Each wire shelf of a refrigerator ends, at front and rear, in a round steel rod of 8 mm diameter. The rod needs a stiffener below it.

- Datum: the rod's axis, at mid-length.
- The rod rests at both ends in slides whose inner edges are 570 mm apart. The stiffener must stay between them.
- It carries 79 N of the shelf's 590 N, spread along it. Alone it would sag 4.6 mm, which looks poor and tips small vessels.
- Room below: 30 mm from the axis.
- The shelf is welded first and coated afterwards. It lives at 0 to 14 °C with condensation and is wiped with ethanol.
- Two a shelf, four shelves a cabinet: 12,000 a year.

A straight wire welded along the rod would put the two axes only 7 mm apart. I bend a 6 mm wire instead, so that it touches the rod at both ends and in the middle and runs 13 mm lower in between. There the axes are 20 mm apart, and rod and wire work as the two chords of a shallow ladder beam. The lowest point is 23 mm below the rod's axis.

The wire is S355, which welds readily to the rod. It is 564 mm long, which leaves 3 mm to each slide. The ends lie flat against the rod for their welds, and the middle touches at the top of a bend.

All bends lie in one plane with one radius, 9 mm on the axis, or one and a half diameters. A wire-bending machine makes it in one run without a special tool. The remaining sag is to be measured on a loaded shelf.

The model, in build123d:

```python
"""Shelf truss. z = 0 is the axis of the wire's flat ends, 7 mm below the rod's axis."""

from math import sqrt
from build123d import *

TRUSS = 6
TRUSS_DROP = 13
TRUSS_R = 1.5 * TRUSS
TRUSS_PEAK = TRUSS_R * (sqrt(2) - 1)
TRUSS_HALF = [(TRUSS_DROP + TRUSS_PEAK, -TRUSS_DROP), (254, -TRUSS_DROP), (254 + TRUSS_DROP, 0), (282, 0)]
TRUSS_PATH = [*[(-x, 0, z) for x, z in TRUSS_HALF[::-1]], (0, 0, TRUSS_PEAK), *[(x, 0, z) for x, z in TRUSS_HALF]]


def swept(path, d, wall=0):
    with BuildPart() as part:
        with BuildSketch(Plane(path @ 0, z_dir=path % 0)):
            Circle(d / 2)
            if wall:
                Circle(d / 2 - wall, mode=Mode.SUBTRACT)
        sweep(path=path)
    return part.part


points = TRUSS_PATH
radius = TRUSS_R
d = TRUSS
wall = 0

result = swept(FilletPolyline(*points, radius=radius).wire(), d, wall)
```
